A spraying drone's folding arm needs an outer member between its hinge and its motor housing, 6,000 a year. Measured from the end stop in the hinge, the motor housing's stop is at 329 mm. The hinge seat is 30.35 mm in bore and fits closely up to 34 mm from its stop; the housing's clamp is 30.15 mm. A 2.5 mm dowel enters from the right at 14 mm and a 2.5 mm peg from the left at 321 mm; together they set the rotor upright. Power and signal plugs inside need a clear circle of 21 mm. The rotor's axis is 374 mm from the hinge's stop and pulls up with 118 N at most. When folded, a clip snaps over the member, and rough hands carry the aircraft by it.

The two seats fix a 30 mm round outside, so wall and material are what I choose. I take 6061-T6 tube with a 1 mm wall, sawn to 329 mm, drilled in one jig and anodised.

The worst bending is where the close hinge seat ends: 118 N x 340 mm = 40 N m. With I = 9,590 mm⁴ that is 63 MPa, about a quarter of the yield. The rotor end rises 2.3 mm at that load. Half the wall would still be strong enough but would bend nearly twice as far, and would dent more easily in the clamp and in rough hands.

Carbon of the same section would weigh about 48 g against 81 g. I prefer the cheaper tube, which bends visibly before it breaks.

The 28 mm bore passes the plugs easily. Both locating holes are 2.6 mm and lie at the sides, near the neutral axis for lift, so they cost little strength.

The model, in FreeCAD:

```python
"""Outer tube."""

import FreeCAD as App
import Part
from FreeCAD import Vector

WHEELBASE = 1400
ROTOR_R = WHEELBASE / 2
DOG_HOLE = 2.6
OUTER_D, OUTER_WALL = 30, 1
HINGE_X = 322
LEAF_SEAT = 4
LEAF_PIN_X = 18
NECK_SEAT = -45
POD_PEG_X = -53  # it sets the rotor upright
OUTER_L = ROTOR_R + NECK_SEAT - HINGE_X - LEAF_SEAT
X = Vector(1, 0, 0)
Y = Vector(0, 1, 0)


def rod(d, start, way, length):
    return Part.makeCylinder(d / 2, length, Vector(*start), way)


tube = rod(OUTER_D, (0, 0, 0), X, OUTER_L)
tube = tube.cut(rod(OUTER_D - 2 * OUTER_WALL, (0, 0, 0), X, OUTER_L))
tube = tube.cut(rod(DOG_HOLE, (LEAF_PIN_X - LEAF_SEAT, 0, 0), -Y, OUTER_D))
tube = tube.cut(rod(DOG_HOLE, (OUTER_L + POD_PEG_X - NECK_SEAT, 0, 0), Y, OUTER_D))

result = tube
Part.show(result)
```
